This is the front half of the insulating housing round three switching poles, 95 mm apart. Measure x from the middle pole, y rearward from the front mounting plane, z up from the underside. The rear half meets it at y 58, drawn up by M6 screws at x ±47.5, z 22 and 278. A 22 mm shaft crosses at y −20, z 148; its bearings at x ±47.5 are held by M6 bolts passing through at z 130 and 166. These bolts are earthed, and cross the joint in insulating sleeves, 8 mm outside and 40 mm long, half in each housing half. The mechanism takes M6 at x ±47.5, z 53 and 238. Earthed plates lie at x ±142.5, with M5 at y 6, z 16 and 270. Arc chutes sit on top at z 296, with M4 at y 6, 32 mm to either side of each pole's middle. Cranks 16.3 mm wide work through the front between z 132 and 181. The moving contacts are 80 mm wide and swing forward to y 12.8. The front also takes M4 screws: for a hood over each pole's cranks, 22 mm to either side of the pole's middle at z 170; for the auxiliary switch at x 96 and 124, z 232; for cable ties at x 70, z 248 and x 74, z 204; and for the trip unit at x −88, z 34 and 248. Two driver boards stand at y −4, on M3 at x −42 and 24.5, z 273 and 288.5. Two rubber buffers, 18 × 32 mm, sit at x ±130, z 104 and take the 10 J of opening. Each pole's sensor leads come out through the front at z 16. Arc gas reaches 5 bar; impulse voltage is 12 kV. 3,000 a year.

The half must insulate, survive arcs and hold many screws in true position. Compression-moulded BMC does all three in one piece, and 3,000 a year carry the mould.

- Chambers 82 mm wide clear the contacts and leave 13 mm partitions.
- The front wall is 8 mm thick in front of the contacts. As a plate clamped at both edges it sees 0.5 × 82² / (2 × 8²) = 26 MPa at 5 bar. The crank openings weaken it locally, so it needs a pressure test.
- Ribs on the partitions enter the rear half, locate it and close the joint between poles. Lips 10 mm long inside the outer walls lengthen the path from the poles through the joint to the earthed plates to 20 mm.
- Each crank opening has a trough under it, which a separate hood can close against gas. A side wing lets the link's pin in.
- Screws go into brass inserts, because threads in BMC crumble. Walls have 0.6° draft.

The model, in CadQuery:

```python
"""Front case. Here the front mounting plane lies at y 146 and the underside at z 52; x is as in the brief."""

import math
import cadquery as cq

DRAFT = 0.6
INSERT = {3: (4.2, 6), 4: (5.6, 8), 5: (6.4, 10), 6: (8, 11)}  # outside, length
POLE_PITCH = 95
POLES = (-POLE_PITCH, 0, POLE_PITCH)
BODY_Z0 = 52
CASE_X = 142.5
CASE_TOP = 348
CASE_Y0, CASE_SPLIT, CHAMBER_W, END_WALL = 146, 204, 82, 12
PARTITION_X = POLE_PITCH / 2
CASE_BOLTS = [(s * PARTITION_X, z) for s in (-1, 1) for z in (74, 330)]
WALL_SCREW_Y = CASE_Y0 + END_WALL / 2
CHEEK_SCREWS = [(WALL_SCREW_Y, z) for z in (68, 322)]
CASE_TONGUES = [(82, 174), (190, 210), (226, 322)]
LEAD_HOLE_Z = 68
CASE_LAP, CASE_LAP_X = 10, (136.2, 139.2)
HOOD_Y, HOOD_Z, HOOD_HALF, HOOD_WALL, HOOD_SCREWS = 121, (197, 233), 11.5, 2.5, [(-22, 222), (22, 222)]
CHUTE_SCREW_X = (-32, 32)
TRIP_EAR_Z = (86, 300)
STRAP_X = -88
FRAME_SCREW_Z = (105, 290)
POLE_SHAFT = (126, 200)
POLE_SHAFT_D = 22
CRANK_HUB = 32
BEARING_SCREW_Z = (POLE_SHAFT[1] - 18, POLE_SHAFT[1] + 18)
TIE_BOLTS = [(s * PARTITION_X, z) for s in (1, -1) for z in BEARING_SCREW_Z]
TIE_SLEEVE = (8, 6.2, 40)
BUFFER_AT = (130, POLE_SHAFT[1] - 44)
BUFFER = (18, 32, 2)
BUFFERS = [(s * BUFFER_AT[0], BUFFER_AT[1]) for s in (1, -1)]
AUX_SCREWS = [(96, 284), (124, 284)]
TIE_MOUNTS = [(70, 300), (74, 256)]
DRIVER, DRIVER_HOLES, DRIVER_STAND, DRIVERS_AT = (46, 40, 2), [(0, 14.5), (0, -1)], 4, [(-42, 326), (24.5, 326)]
DRIVER_Y, DRIVER_SCREWS = CASE_Y0 - DRIVER_STAND, [(x + u, z + v) for x, z in DRIVERS_AT for u, v in DRIVER_HOLES]


def row(count, pitch):
    return [(k - (count - 1) / 2) * pitch for k in range(count)]


def across(y):
    """A workplane across the case: x to the right, z up."""
    return cq.Workplane("XZ", origin=(0, y, 0))


def windows(centres, width, height, r, corners=None):
    """Rectangles with rounded corners."""
    return cq.Sketch().push(centres).rect(width, height).reset().vertices(corners).fillet(r)


def prism(start, end, sketch, taper=DRAFT):
    """Extrudes a sketch along y from start to end; it narrows on the way."""
    return across(start).placeSketch(sketch).extrude(start - end, taper=taper)


def pins(start, end, d, centres, taper=DRAFT):
    """Round bosses or holes along y, which narrow from start to end."""
    return across(start).pushPoints(centres).circle(d / 2).extrude(start - end, taper=taper)


def chambers(z0, z1):
    return windows([(x, (z0 + z1) / 2) for x in POLES], CHAMBER_W, z1 - z0, 3)


(sill, roof), floor, narrow, wide = HOOD_Z, POLE_SHAFT[1] - CRANK_HUB / 2 - 0.6, 9, HOOD_HALF + HOOD_WALL
hood_screws = [(x + u, z) for x in POLES for u, z in HOOD_SCREWS]
ledge = sill - 1.5  # clears the head and the clip of the link's pin

# the shell, the seats of the chutes, the cored foot and the holes for inserts
body = prism(CASE_SPLIT, CASE_Y0, windows([(0, (BODY_Z0 + CASE_TOP) / 2)], 2 * CASE_X, CASE_TOP - BODY_Z0, 2))
body = body.cut(prism(CASE_SPLIT, CASE_Y0 + END_WALL, chambers(200, CASE_TOP + 10)))
body = body.cut(prism(CASE_SPLIT, CASE_Y0 + END_WALL, chambers(60, 88)))
body = body.cut(
    cq.Workplane("XY", origin=(0, 0, CASE_TOP))
    .pushPoints([(x + u, WALL_SCREW_Y) for x in POLES for u in CHUTE_SCREW_X])
    .circle(INSERT[4][0] / 2)
    .extrude(-11, taper=DRAFT)
)
body = body.cut(pins(CASE_SPLIT, CASE_Y0, TIE_SLEEVE[0] + 0.5, TIE_BOLTS))
for s in (-1, 1):
    body = body.cut(
        cq.Workplane("YZ", origin=(s * CASE_X, 0, 0))
        .pushPoints(CHEEK_SCREWS)
        .circle(INSERT[5][0] / 2)
        .extrude(-s * 12, taper=DRAFT)
    )
body = body.cut(prism(CASE_SPLIT, CASE_Y0 + 8, chambers(96, 268)))

# ribs along the partitions, which locate the halves and close the joint between the poles
for z0, z1 in CASE_TONGUES:
    body = body.union(
        across(CASE_SPLIT)
        .pushPoints([(s * PARTITION_X, (z0 + z1) / 2) for s in (-1, 1)])
        .slot2D(z1 - z0, 4, 90)
        .extrude(-5, taper=2)
    )

# lips inside the outer walls: they lengthen the way through the joint, from the poles to the earthed cheeks, to 20
inner, outer = CASE_LAP_X
lap_z0, lap_z1 = 66, CASE_TOP - 2
body = body.union(
    across(CASE_SPLIT)
    .pushPoints([(s * (inner + outer) / 2, (lap_z0 + lap_z1) / 2) for s in (-1, 1)])
    .rect(outer - inner, lap_z1 - lap_z0)
    .extrude(-CASE_LAP, taper=DRAFT)
)

# keep the inserts out of the poles' chambers
body = body.union(pins(CASE_Y0 + 8, CASE_Y0 + END_WALL, 12, TIE_MOUNTS[1:] + hood_screws, 2))

# a trough under each pair of cranks, which its hood shuts
grow = (CASE_Y0 - HOOD_Y) * math.tan(math.radians(DRAFT))
notch_z0, notch_z1 = floor - grow, sill + 5
notch = (
    across(HOOD_Y)
    .pushPoints([(0, (notch_z0 + notch_z1) / 2)])
    .rect(2 * (narrow + grow), notch_z1 - notch_z0)
    .extrude(HOOD_Y - CASE_Y0, taper=DRAFT)
)
trough = prism(
    CASE_Y0, HOOD_Y, windows([(0, (floor - 3 + sill) / 2)], 2 * wide, sill - floor + 3, 2, "<Y")
).cut(notch)
for x in POLES:
    body = body.union(trough.translate((x, 0, 0)))

# room for the pole shaft, which comes in along a slight slope
body = body.cut(
    cq.Workplane("YZ")
    .pushPoints([(POLE_SHAFT[0] - 10, POLE_SHAFT[1] - 0.25)])
    .slot2D(math.hypot(20, 0.5) + POLE_SHAFT_D + 0.8, POLE_SHAFT_D + 0.8, math.degrees(math.atan2(0.5, 20)))
    .extrude(CASE_X, both=True)
)

# keep the buffers
buffer_ribs = [(x, z + v) for x, z in BUFFERS for v in row(2, BUFFER[1] + 3.4)]
body = body.union(prism(CASE_Y0, CASE_Y0 - 3, windows(buffer_ribs, BUFFER[0], 3, 1), 2))

# stands of the drivers
body = body.union(pins(CASE_Y0, DRIVER_Y, 9, DRIVER_SCREWS, 2))
driver_ribs = [(x + u, z) for x, z in DRIVERS_AT for u in row(2, DRIVER[0] - 2)]
body = body.union(prism(CASE_Y0, DRIVER_Y, windows(driver_ribs, 2.4, DRIVER[1] - 4, 1), 2))
body = body.cut(pins(DRIVER_Y, DRIVER_Y + 7, INSERT[3][0], DRIVER_SCREWS))

# for the sensors' leads
body = body.cut(pins(CASE_Y0, CASE_Y0 + END_WALL, 12, [(x, LEAD_HOLE_Z) for x in POLES], 1))

# openings for the cranks, wider inside; the link's pin goes in through the wing
back = CASE_Y0 + 8
grow = 8 * math.tan(math.radians(1))
low_z0, low_z1 = floor - grow, ledge + 5
low = (
    across(back)
    .pushPoints([(0, (low_z0 + low_z1) / 2)])
    .rect(2 * (narrow + grow), low_z1 - low_z0)
    .extrude(CASE_Y0 - back, taper=1) if False else
    across(back)
    .pushPoints([(0, (low_z0 + low_z1) / 2)])
    .rect(2 * (narrow + grow), low_z1 - low_z0)
    .extrude(back - CASE_Y0, taper=1)
)
high = prism(
    back,
    CASE_Y0,
    windows([(0, (ledge + roof) / 2)], 2 * (HOOD_HALF + grow), roof - ledge + 2 * grow, 2 + grow, ">Y"),
    1,
)
wing = prism(back, CASE_Y0, windows([(-(32 + grow) / 2, sill + 9)], 32 + grow, 18 + 2 * grow, 3 + grow), 1)
opening = high.union(low).union(wing)
for x in POLES:
    body = body.cut(opening.translate((x, 0, 0)))

# holes for inserts
frame_screws = [(s * PARTITION_X, z) for s in (-1, 1) for z in FRAME_SCREW_Z]
body = body.cut(pins(CASE_Y0, CASE_Y0 + 14, INSERT[6][0], frame_screws))
small_screws = [*AUX_SCREWS, *TIE_MOUNTS, *hood_screws, *[(STRAP_X, z) for z in TRIP_EAR_Z]]
body = body.cut(pins(CASE_Y0, CASE_Y0 + 9, INSERT[4][0], small_screws))
body = body.cut(pins(CASE_SPLIT, CASE_SPLIT - 13, INSERT[6][0], CASE_BOLTS))

result = body
```
